This part carries three planet gears and drives a belt pulley. Stations are in mm from the gearbox's mounting face, positive to the rear.
- Pulley: bore 22, from -56 to -20, with a 6 x 6 x 32 key centred at -38 and an M8 screw in the shaft end.
- Preload nut M25 x 1, from -19 to -9.
- Two 32005 taper bearings, bore 25; inner rings from -9 to 6 and from 8.5 to 23.5.
- Planets: 22.8 across, 14 wide, on hardened 10 x 26 pins at 18 radius, 120° apart. A 0.5 thick, 16 mm washer lies at each side.
- A sun gear 15.6 across enters from the rear as far as 29.85.
- Room behind the bearings: 56.6 across, to 51.7.
- Peak torque 31.5 N m; belt pull 2,500 N at -38.
- Runs in oil; 2,000 a year.

Belt pull and torque meet in this part, so shaft and carrier are one piece with no joint between them. A 42CrMo4 forging saves cutting a 54 mm carrier and a 22 mm shaft from one bar; it is then turned, milled and ground.

The weakest section is the 23.4 mm relief behind the nut's thread: 2,500 N × 29.5 mm / 1,258 mm³ = 59 MPa. The bearing seats are 25.02 mm, a press fit under rings that turn relative to the load.

Three windows, 15.2 mm long and 26 mm wide, let planets and washers in from the side with 0.2 mm of end play. They leave cheeks of 6.5 and 5.3 mm, so each pin is held at both ends. The 9.97 mm pin holes give a press fit. A 17.5 mm bore from the rear clears the sun by about 1 mm all round.

CAD program (build123d, mm):

```python
"""Output shaft."""

import math
from build123d import *

PITCH = {3: 0.5, 4: 0.7, 5: 0.8, 6: 1, 8: 1.25}
DRILL_POINT = 140
SEAT_FIT = 0.01  # k6 in the pulley's bore
MODULE = 0.6
SUN_TEETH, PLANET_TEETH, PLANETS = 24, 36, 3
ORBIT = MODULE * (SUN_TEETH + PLANET_TEETH) / 2
PLANET_W = 14
WASHER_T = 0.5
PLANET_PLAY = 0.2
PIN_D = 10
PIN_FIT = 0.03
JOURNAL_D = 25
TAPER_W = 15
TAPER_FIT = 0.02  # n6 under the taper bearings' inner rings
CONE_SEAT_D = JOURNAL_D + TAPER_FIT
REAR_CUP_Y = 8.5
SHAFT_D, TIP_Y, SHOULDER_Y, SHOULDER_D = 22, -56, -20, 24.4
KEY_W = 6
KEY_L = 32
KEY_DEPTH = 3.5
KEY_Y = -38
KEYWAY_W, KEYWAY_L = KEY_W - 0.03, KEY_L + 0.2  # 6 P9, the tight seat
CENTRE_THREAD, CENTRE_DEPTH, CENTRE_BORE, CENTRE_BORE_L, CENTRE_MOUTH = 8, 19, 8.4, 6, 13  # DIN 332 DR M8
THREAD_END_Y, RELIEF_D, RELIEF_W = -11.5, 23.4, 3
CARRIER_D, CARRIER_Y, CARRIER_L = 54, REAR_CUP_Y + TAPER_W, 27
WINDOW_Y, WINDOW_W, WINDOW_R, WINDOW_FLOOR = 30, 26, 3.5, 4
WINDOW_L = PLANET_W + 2 * WASHER_T + PLANET_PLAY
SUN_ROOM_D = 17.5
DOWN = (Align.CENTER, Align.CENTER, Align.MAX)
FLIP = Rot(180, 0, 0)


def polar(radius, angle):
    return radius * math.cos(math.radians(angle)), radius * math.sin(math.radians(angle))


def on_rear(points, z):
    """Places on a face that looks toward +z."""
    return [Pos(x, y, z) for x, y in points]


def on_front(points, z):
    """Places on a face that looks toward -z."""
    return [Pos(x, y, z) * FLIP for x, y in points]


def radial(angle, radius, z, aside=0):
    """A place whose z axis points outward at that angle."""
    return Rot(0, 0, angle) * Pos(radius, aside, z) * Rot(0, 90, 0)


def half_section(outside, inside=None):
    inside = inside or [(0, outside[0][1]), (0, outside[-1][1])]
    with BuildSketch(Plane.XZ) as section:
        with BuildLine():
            Polyline(*[(d / 2, z) for d, z in outside + inside[::-1]], close=True)
        make_face()
    return section.sketch


def drill_cone(d):
    return d / 2 / math.tan(math.radians(DRILL_POINT / 2))


def blind_thread(d, depth):
    """A tapped hole along -z, drilled two pitches deeper."""
    core, drilled = d - PITCH[d], depth + 2 * PITCH[d]
    with BuildPart() as hole:
        revolve(half_section([(d, 0), (d, -depth), (core, -depth), (core, -drilled)], [(0, 0), (0, -drilled - drill_cone(core))]), Axis.Z)
    return hole.part


PLANET_ANGLES = [90 + 360 * k / PLANETS for k in range(PLANETS)]
JOURNAL_Y = THREAD_END_Y + RELIEF_W
CARRIER_END_Y = CARRIER_Y + CARRIER_L
OUTPUT_OUTSIDE = [(SHAFT_D - 1.6, TIP_Y), (SHAFT_D + SEAT_FIT, TIP_Y + 0.8), (SHAFT_D + SEAT_FIT, SHOULDER_Y), (SHOULDER_D, SHOULDER_Y), (JOURNAL_D, SHOULDER_Y + 0.3),
                  (JOURNAL_D, THREAD_END_Y), (RELIEF_D, THREAD_END_Y), (RELIEF_D, JOURNAL_Y), (CONE_SEAT_D, JOURNAL_Y), (CONE_SEAT_D, CARRIER_Y),
                  (CARRIER_D - 1, CARRIER_Y), (CARRIER_D, CARRIER_Y + 0.5), (CARRIER_D, CARRIER_END_Y - 0.5), (CARRIER_D - 1, CARRIER_END_Y)]
CENTRE_CONE_L = (CENTRE_MOUTH - CENTRE_BORE) / 2 / math.tan(math.radians(30))
SUN_ROOM_Y = WINDOW_Y - 1.5

with BuildPart() as shaft:
    revolve(half_section(OUTPUT_OUTSIDE), Axis.Z)
    with Locations(on_front([(0, 0)], TIP_Y)):
        add(blind_thread(CENTRE_THREAD, CENTRE_DEPTH), mode=Mode.SUBTRACT)
        Hole(CENTRE_BORE / 2, CENTRE_BORE_L)
        Cone(CENTRE_BORE / 2, CENTRE_MOUTH / 2, CENTRE_CONE_L, align=DOWN, mode=Mode.SUBTRACT)
    with BuildSketch(Plane(radial(90, SHAFT_D / 2 - KEY_DEPTH, KEY_Y))):
        SlotOverall(KEYWAY_L, KEYWAY_W)
    extrude(amount=KEY_W, mode=Mode.SUBTRACT)
    with Locations((0, 0, CARRIER_END_Y)):
        Hole(SUN_ROOM_D / 2, CARRIER_END_Y - SUN_ROOM_Y)
    with BuildSketch(*[Plane(radial(a, WINDOW_FLOOR, WINDOW_Y + WINDOW_L / 2)) for a in PLANET_ANGLES]):
        RectangleRounded(WINDOW_L, WINDOW_W, WINDOW_R)
    extrude(amount=CARRIER_D / 2, mode=Mode.SUBTRACT)
    with Locations(on_rear([polar(ORBIT, a) for a in PLANET_ANGLES], CARRIER_END_Y)):
        Hole((PIN_D - PIN_FIT) / 2, CARRIER_L)

result = shaft.part
```
